- Backs the soft cup that seals a syringe, and joins it to the plunger rod.
- Datum: the head's lower face, on which the rod's shoulder bears.
- Rod: 5.5 mm across, with an M3 stud 5.5 mm long.
- Cup: its rim rests 1.5 mm above the datum. Inside it is 12.6 mm wide and 6 deep, and the lowest 1.5 mm of the rim can be formed inward after fitting.
- An O-ring, 10 × 1.5 mm, must press the cup's wall outward 4.4 mm above the rim.
- Glass bore: 14.57 mm; the head must never touch it.
- Thrust 210 N at a stall; filling pulls the cup away with 35 N.
- Liquid reaches it only if the cup leaks.
- 1,500 a year.

Thrust should go through the cup's floor and the pull through its rim, so the head has a face for each. It is turned from 303 stainless, which a leak won't rust at once.

The spigot is 12.55 mm across and ends 7.5 mm above the datum, where it carries the cup's floor. Below it a neck of 11.6 mm, 1.5 long, takes the formed rim. The square shoulder between them offers 18 mm² to pull the cup down, or 1.9 MPa at 35 N.

The groove's floor is 10.1 mm across, which leaves 1.25 mm for the 1.5 mm cord: a squeeze of 17 %. At 2 mm wide, the groove is about 70 % full, so the ring has room to spread.

A disc 14.2 mm across and 1.5 thick backs the rim and clears the glass by 0.18 mm a side. The M3 thread runs right through, so the stud can't bottom before the rod's shoulder seats.

The model, in CadQuery:

```python
"""Plunger head. The tip's rim is swaged hot into the neck behind the spigot, whose square shoulder pulls the tip down."""

import cadquery as cq

EDGE = 0.3  # broken edges
M3 = (3, 0.5, 2.5)
LAND_Z = 4.4
TIP_BORE_L = 6
CATCH_D = 11.6
CATCH_L = 1.5
TIP_GROOVE_D = 10.1
TIP_GROOVE_W = 2
HEAD_D, HEAD_T, HEAD_SPIGOT_D = 14.2, 1.5, 12.55
SIDES = (-1, 1)


def half_section(outside, inside=(), plane="XZ"):
    """Half the section of a turned piece, from its (diameter, z) outside and inside, both rising."""
    inside = inside or [(0, outside[0][1]), (0, outside[-1][1])]
    return cq.Workplane(plane).polyline([(d / 2, z) for d, z in [*outside, *inside[::-1]]]).close()


HEAD_L, HEAD_BARB = HEAD_T + TIP_BORE_L, HEAD_T + CATCH_L
HEAD_GROOVE = [HEAD_T + LAND_Z + s * TIP_GROOVE_W / 2 for s in SIDES]
HEAD_OUTSIDE = [(HEAD_D, 0), (HEAD_D, HEAD_T), (CATCH_D, HEAD_T), (CATCH_D, HEAD_BARB), (HEAD_SPIGOT_D, HEAD_BARB),
                (HEAD_SPIGOT_D, HEAD_GROOVE[0]), (TIP_GROOVE_D, HEAD_GROOVE[0]), (TIP_GROOVE_D, HEAD_GROOVE[1]), (HEAD_SPIGOT_D, HEAD_GROOVE[1]),
                (HEAD_SPIGOT_D, HEAD_L - EDGE), (HEAD_SPIGOT_D - 2 * EDGE, HEAD_L)]

head = (
    half_section(HEAD_OUTSIDE)
    .revolve(360, (0, 0), (0, 1))
    .faces(">Z")
    .workplane(origin=(0, 0, 0))
    .hole(M3[0])
)

result = head
```
